- In a roughness tester a slide runs on one shaft, and an arm of it reaches under a second shaft to stop it rolling. This spring presses a pad on top of that second shaft, so that the arm stays against it without play.
- Datum: the upper long edge of the slide, which is parallel to the shafts.
- Second shaft: 4 mm across, axis 6 mm outside the edge and 4.5 mm below the slide's top.
- Pad: PTFE, 8 mm along the shaft, 4.5 mm across, 1 mm thick, bonded under the spring and centred on the shaft.
- Slide top: two M2 threads, 4.8 mm apart, 2.5 mm inside the edge.
- Room along the shaft: 11.5 mm, between two trip cams.
- Force on the shaft: about 1 N, little changed by errors in height.
- Air with oil mist; 3,000 needed a year.

The pad's top lies 1.5 mm below the slide's top, so the strip is cranked down 1.5 mm at 45° and has a flat at each end. The upper flat takes two screws through 2.2 mm holes. The lower one is 5.7 mm long and carries the 4.5 mm pad.

Phosphor bronze is springy and does not rust. The blank is laser cut, which needs no blanking die for 3,000 a year, and then bent with 0.5 mm inner radii, five times the thickness.

The strip is 9 mm wide, which fits between the cams, and 0.1 mm thick. The shaft pushes it up, off the slide's edge, so it bends from the rims of the 4 mm screw heads, 0.5 mm inside that edge. Taken as a straight leaf of 6.5 mm from there to the shaft, its rate is 3 x 110,000 x 0.00075 / 6.5³ = 0.9 N/mm. It is drawn as fitted; when free, its upper bend, 4.7 mm from the shaft's axis, must be 59° instead of 45°. Those 14° are pushed back by about 1.1 mm at the shaft, and the pad presses with about 1 N. A height error of 0.1 mm then changes the force by only 0.1 N. At 0.2 mm thick the rate would be eight times as high.

CAD program (FreeCAD, mm):

```python
"""Preload spring. The origin lies 2.8 mm outside the slide's edge and 1.5 mm below its top; x points in over the slide, z up."""

import FreeCAD as App
import Part
from FreeCAD import Vector
from math import cos, radians, sin, tan

AXIS_Z = 22
SHAFT_D = 4
BLOCK_Z = 17
BLOCK_H = 9.5
PRELOAD_SCREWS, PRELOAD_Y, PRELOAD_W = [(-2.4, 4.5), (2.4, 4.5)], 9.8, 9
PAD_T = 1
PRELOAD_LEAF = dict(t=0.1, r=0.5, angle=45, rise=BLOCK_Z + BLOCK_H - AXIS_Z - SHAFT_D / 2 - PAD_T, lower=5.7, upper=6)


def cranked_leaf(width, t, r, angle, rise, lower, upper):
    """A strip along x with a lower and an upper flat; its underside leaves z = 0 at x = 0."""
    run = rise * tan(radians(90 - angle))
    half = tan(radians(angle / 2))
    y = -width / 2
    # Centres of the two bends, each shared by its inner and outer arc
    low = Vector(-(r + t) * half, y, r + t)
    high = Vector(run + r * half, y, rise - r)

    def bend(centre, radius, start, end):
        """Start, middle and end of an arc; a negative radius puts it above its centre."""
        turns = [radians(a) for a in (start, (start + end) / 2, end)]
        return [centre + Vector(radius * sin(a), 0, -radius * cos(a)) for a in turns]

    low_outer = bend(low, r + t, 0, angle)
    high_inner = bend(high, -r, angle, 0)
    high_outer = bend(high, -(r + t), 0, angle)
    low_inner = bend(low, r, angle, 0)

    lower_end = [Vector(-lower, y, t), Vector(-lower, y, 0)]
    upper_end = [Vector(run + upper, y, rise), Vector(run + upper, y, rise + t)]

    section = [
        Part.LineSegment(lower_end[1], low_outer[0]),
        Part.Arc(*low_outer),
        Part.LineSegment(low_outer[2], high_inner[0]),
        Part.Arc(*high_inner),
        Part.LineSegment(high_inner[2], upper_end[0]),
        Part.LineSegment(*upper_end),
        Part.LineSegment(upper_end[1], high_outer[0]),
        Part.Arc(*high_outer),
        Part.LineSegment(high_outer[2], low_inner[0]),
        Part.Arc(*low_inner),
        Part.LineSegment(low_inner[2], lower_end[0]),
        Part.LineSegment(*lower_end),
    ]
    face = Part.Face(Part.Wire([curve.toShape() for curve in section]))
    return face.extrude(Vector(0, width, 0))


PRELOAD_LEAF_HOLES = [(PRELOAD_Y - y, x) for x, y in PRELOAD_SCREWS]

spring = cranked_leaf(PRELOAD_W, **PRELOAD_LEAF)
for x, y in PRELOAD_LEAF_HOLES:
    spring = spring.cut(Part.makeCylinder(1.1, 4, Vector(x, y, -1)))

result = spring
Part.show(result)
```
